A wafer robot's track sits in an open pan, which also carries its connectors and keeps loose cables in. We need 60 pans a year, for a clean room.

Datum: centreline x = 0, near end y = 0, underside z = 0, in mm.

- The track base covers x -56 to 86 and y 56 to 604. It must stay fixed to the pan before installation, through its 4.5 holes at x -49 and 78, y 124, 310 and 570.
- Six M6 screws pass through base and pan into the host at the same x, y 170, 390 and 540.
- The far wall, at y 720, takes panel connectors at z 20.5: thread 20 at x -50, -18 and 66; 16 at x 11; 12 at x 36; 8 at x -77.
- Cables of 6 and 3.4 diameter are tied along the right wall, stacked from z 17.
- A cable bracket bolts outside the left wall by one M4 at y 16, z 42.
- A cover passes over the far wall at z 40.5.

The base clamps the pan flat against the host, so the pan needs little strength of its own. I use 1.5 mm 304, which needs no paint in a clean room. It is laser cut and bent; 60 a year would not repay a drawing tool.

One blank gives a pan of 180 x 720 outside with four walls, each with a single bend. The corners stay open by 0.2, which avoids welding and grinding. The walls are 37 high, 3.5 under the cover's edge. Only at the bracket does the left wall rise, in an 18 wide ear to 48, to surround the M4 hole.

Six 4 mm floor holes take self-clinching studs for the base, and six of 6.6 pass the host's screws. Connector holes are 0.2 over their threads. Along the right wall, five pairs of slots, 3.5 x 1.6, leave a 9.4 web between them. A tie passes round each web and both cables, so no clips are needed.

CAD program (CadQuery, mm):

```python
"""Tray."""

import math
import cadquery as cq

TRAY_W, TRAY_H, TRAY_T = 180, 37, 1.5
TRAY_L = 720
SEAM = 0.2  # gap at the corners of folded boxes
EAR_Y, EAR_W, EAR_H = 20, 18, 48  # the ear on the tray's left wall
TIE_BOLT_Y = 16
TIE_BOLT_Z = 42
SOCKET_Z, UNION_X = 20.5, -77
GX12, GX16, GX20 = 12, 16, 20  # GX aviation sockets
SOCKETS = {  # no two are alike, so that each plug fits only its own
    "Motor socket": (-50, GX20), "Encoder socket": (-18, GX20), "Socket": (11, GX16),
    "Sensor socket": (36, GX12), "Track socket": (66, GX20)}
LEDGE_X, STUD_Y, HOST_Y = (-49, 78), (124, 310, 570), (170, 390, 540)
TRACK_POWER_D = 6
ENCODER_D = 3.4
WALL_TIE_Y, WALL_TIE_Z, WALL_TIE_SLOT = (70, 195, 320, 445, 570), 17, (3.5, 1.6)  # the track motor's two cables are tied to the tray's right wall
CLEARANCE = {2: 2.4, 2.5: 2.9, 3: 3.4, 4: 4.5, 5: 5.5, 6: 6.6, 8: 9}

STUDS = [(x, y) for x in LEDGE_X for y in STUD_Y]
HOST_HOLES = [(x, y) for x in LEDGE_X for y in HOST_Y]


def flange(foot, t, heading, length, width):
    """A right-angle bend of inside radius t on the edge of a sheet that lies on z = 0, and the flat wall beyond it.
    foot: the middle of the edge; heading: outward; length: of the bend; width: of the wall."""
    s = math.sqrt(0.5)
    bend = (
        cq.Workplane("XZ")
        .moveTo(0, 0)
        .threePointArc((2 * t * s, 2 * t * (1 - s)), (2 * t, 2 * t))
        .lineTo(t, 2 * t)
        .threePointArc((t * s, 2 * t - t * s), (0, t))
        .close()
        .extrude(length / 2, both=True)
    )
    wall = (
        cq.Workplane("XY")
        .box(t, width, TRAY_H - 2 * t, centered=(False, True, False))
        .edges("|X and >Z").fillet(1)
        .translate((t, 0, 2 * t))
    )
    return bend.union(wall).rotate((0, 0, 0), (0, 0, 1), heading).translate((*foot, 0))


TRAY_FLOOR = (TRAY_W / 2 - 2 * TRAY_T, TRAY_L / 2 - 2 * TRAY_T)  # half sizes between the bends
END_W = TRAY_W - 2 * (TRAY_T + SEAM)

TRAY_FLANGES = [
    ((TRAY_FLOOR[0], TRAY_L / 2), 0, 2 * TRAY_FLOOR[1], TRAY_L),
    ((-TRAY_FLOOR[0], TRAY_L / 2), 180, 2 * TRAY_FLOOR[1], TRAY_L),
    ((0, TRAY_L - 2 * TRAY_T), 90, 2 * TRAY_FLOOR[0], END_W),
    ((0, 2 * TRAY_T), 270, 2 * TRAY_FLOOR[0], END_W),
]

# floor
tray = (
    cq.Workplane("XY")
    .box(2 * TRAY_FLOOR[0], 2 * TRAY_FLOOR[1], TRAY_T, centered=(True, True, False))
    .translate((0, TRAY_L / 2, 0))
    .pushPoints(STUDS).circle(4 / 2).cutThruAll()
    .pushPoints(HOST_HOLES).circle(CLEARANCE[6] / 2).cutThruAll()
)

# walls
for foot, heading, length, width in TRAY_FLANGES:
    tray = tray.union(flange(foot, TRAY_T, heading, length, width))

# ear and its tie bolt
ear = (
    cq.Workplane("XY")
    .box(TRAY_T, EAR_W, EAR_H - 2 * TRAY_T, centered=(False, True, False))
    .edges("|X and >Z").fillet(3)
    .translate((-TRAY_W / 2, EAR_Y, 2 * TRAY_T))
)
tie_bolt = (
    cq.Workplane("YZ", origin=(-TRAY_W / 2, TIE_BOLT_Y, TIE_BOLT_Z))
    .circle(CLEARANCE[4] / 2)
    .extrude(2 * TRAY_T)
)
tray = tray.union(ear).cut(tie_bolt)

# sockets in the far wall
for x, d in [(UNION_X, 8.2), *[(x, shell + 0.2) for x, shell in SOCKETS.values()]]:
    tray = tray.cut(cq.Workplane("XZ", origin=(x, TRAY_L, SOCKET_Z)).circle(d / 2).extrude(2 * TRAY_T))

# each tie passes round the web between two slots
wide, high = WALL_TIE_SLOT
slots = (
    cq.Workplane("YZ", origin=(TRAY_FLOOR[0], 0, 0))
    .pushPoints([(y, z + high / 2) for y in WALL_TIE_Y for z in (WALL_TIE_Z - high, WALL_TIE_Z + TRACK_POWER_D + ENCODER_D)])
    .rect(wide, high)
    .extrude(3 * TRAY_T)
    .edges("|X").fillet(0.4)
)

result = tray.cut(slots)
```
